Two motor amplifier boards have to hang across the inside of a robot's torso, and whatever holds them should also tie the two side frames together. The frames' inner faces are 286 mm apart and take 5 mm rivets at y = -26 (y to the rear from the shoulder axis), at heights of 606, 680 and 754 mm above the floor. Each board is 240 x 80 mm. They are centred at heights 637 and 723, face the rear, and stand on M3 standoffs at x = 0 and ±115, 35 mm above and below their middles. A card cage ends at height 580 and a shoulder member begins at 837. Sixty a year, for indoor use.

One folded sheet does both jobs. It is 3 mm 5052 aluminium, cut by laser, with its two ends bent back to lie against the frames.

The web is 176 mm high. The boards cover 166 mm, so 5 mm are left above and below, and the panel stays clear of cage and shoulder member. It lies at y = -48, ahead of the rivets, and the ends run back to y = -14. Each rivet then has 12 mm to the free edge and 15 mm to the bend.

With a 4 mm inside radius the flat part is 272 mm wide, which leaves 16 mm beside each board.

The twelve standoff holes are tapped M3 straight into the sheet. At 3 mm that is six threads, enough for a light board and no nuts to hold behind the panel. Three rivets at each end stop the frames from racking.

CAD program (build123d, mm):

```python
"""Board panel."""

from build123d import *

RIVET_HOLE = 5.1
SHEET_T, SHEET_R = 3, 4
FRAME_X = 143
PANEL_Y, PANEL_LIP, PANEL_HOLE_Y = -48, -14, 26
BOARD_PANEL_Z = (592, 768)
PANEL_RIVET_Z = (606, 680, 754)
ARM_BOARD = (240, 80)
BOARD_INSET = 5
ARM_BOARD_Z = (637, 723)


def slab(x, y, z, mode=Mode.ADD):
    """A box between two x, two y and two z."""
    with Locations(tuple(sum(span) / 2 for span in (x, y, z))):
        return Box(*(abs(b - a) for a, b in (x, y, z)), mode=mode)


def holes(d, *spots):
    """Round holes in the sketch."""
    with Locations(*spots):
        Circle(d / 2, mode=Mode.SUBTRACT)


def bend(start, outward, up, long, thick, radius, angle=90):
    """The bend of a sheet. It starts at the middle of an edge of the sheet's inner face, and turns from outward toward up."""
    start, outward, up = Vector(start), Vector(outward), Vector(up)
    section = Plane(start - up * (thick / 2), up, outward) * Face.make_rect(thick, long)
    return Solid.revolve(section, angle, Axis(start + up * radius, outward.cross(up)))


def cross_member(web, y, lip, heights, hole, spots):
    """A web across the torso with its face at y, and ends folded back to lip against the side frames."""
    half = FRAME_X - SHEET_T - SHEET_R
    with BuildPart() as member:
        extrude(Plane.XZ.offset(-y) * web, amount=SHEET_T, dir=(0, 1, 0))
        for side in (1, -1):
            add(bend((side * half, y + SHEET_T, sum(heights) / 2), (side, 0, 0), (0, 1, 0), heights[1] - heights[0], SHEET_T, SHEET_R))
            slab((side * (FRAME_X - SHEET_T), side * FRAME_X), (y + SHEET_T + SHEET_R, lip), heights)
        with Locations(Plane.YZ), Locations(*spots):
            Hole(hole / 2)
    return member.part


def panel_web(heights):
    with Locations((0, sum(heights) / 2)):
        Rectangle(2 * (FRAME_X - SHEET_T - SHEET_R), heights[1] - heights[0])


def board_holes(size):
    return [(x * (size[0] / 2 - BOARD_INSET), y * (size[1] / 2 - BOARD_INSET)) for x in (-1, 0, 1) for y in (-1, 1)]


with BuildSketch() as web:
    panel_web(BOARD_PANEL_Z)
    holes(3, *[(x, z + y) for z in ARM_BOARD_Z for x, y in board_holes(ARM_BOARD)])

result = cross_member(web.sketch, PANEL_Y, PANEL_LIP, BOARD_PANEL_Z, RIVET_HOLE, [(-PANEL_HOLE_Y, z) for z in PANEL_RIVET_Z])
```
